This piece carries the brake disc of a model kart on its 6 mm shaft and passes about 160 N mm of braking torque. Measure along the shaft from the end face of the bearing holder. The disc is 1.2 mm thick, with a hexagonal hole 10.15 mm across flats; it must float between 2.0 and 3.7 mm from that face. A 2 mm cross hole in the shaft, centred at 8.5 mm, takes a spring pin 10 mm long. The disc is slid on from the holder's end after the pin is in. Oil, fuel and brake dust reach everything here, and 3,000 are needed a year.

The disc's hole calls for a hexagon, so the hub is cut from 10 mm hexagon bar and needs no milling. That leaves 0.15 mm for the disc to slide.

It is 12 mm long and starts 0.5 mm from the holder, so it doesn't rub. The cross hole sits 8 mm from that end, well inboard of the disc's travel, with 3 mm of metal beyond it. It runs through two opposite flats, where the 10 mm pin ends about flush. The disc stays 3.8 mm short of the hole, so it never has to pass the pin.

Free-cutting steel 11SMnPb30 suits sawing, reaming and drilling, and resists the thin disc's edges better than aluminium. At the pin, 160 N mm puts about 160 / 8 = 20 N on each 2 mm wall, or 5 MPa over 2 x 2 mm. The reamer is run through again after the cross hole is drilled, to clear the burr inside the bore. Tumbling removes the outer burrs, and blackening gives light rust protection under the oil film.

CAD program (CadQuery, mm):

```python
"""Brake hub. z = 0 is its end beside the bearing holder, 0.5 mm from the holder's end face."""

from math import cos, radians

import cadquery as cq

SHAFT_D = 6
PIN_D = 2
DISC_HEX = 10
BRAKE_HUB_L = 12
BRAKE_HUB_PIN = 8


hub = (
    cq.Workplane("XY")
    .polygon(6, DISC_HEX / cos(radians(30)))
    .circle(SHAFT_D / 2)
    .extrude(BRAKE_HUB_L)
)
pin = (
    cq.Workplane("XZ", origin=(0, 0, BRAKE_HUB_PIN))
    .circle(PIN_D / 2)
    .extrude(DISC_HEX, both=True)
)

result = hub.cut(pin)
```
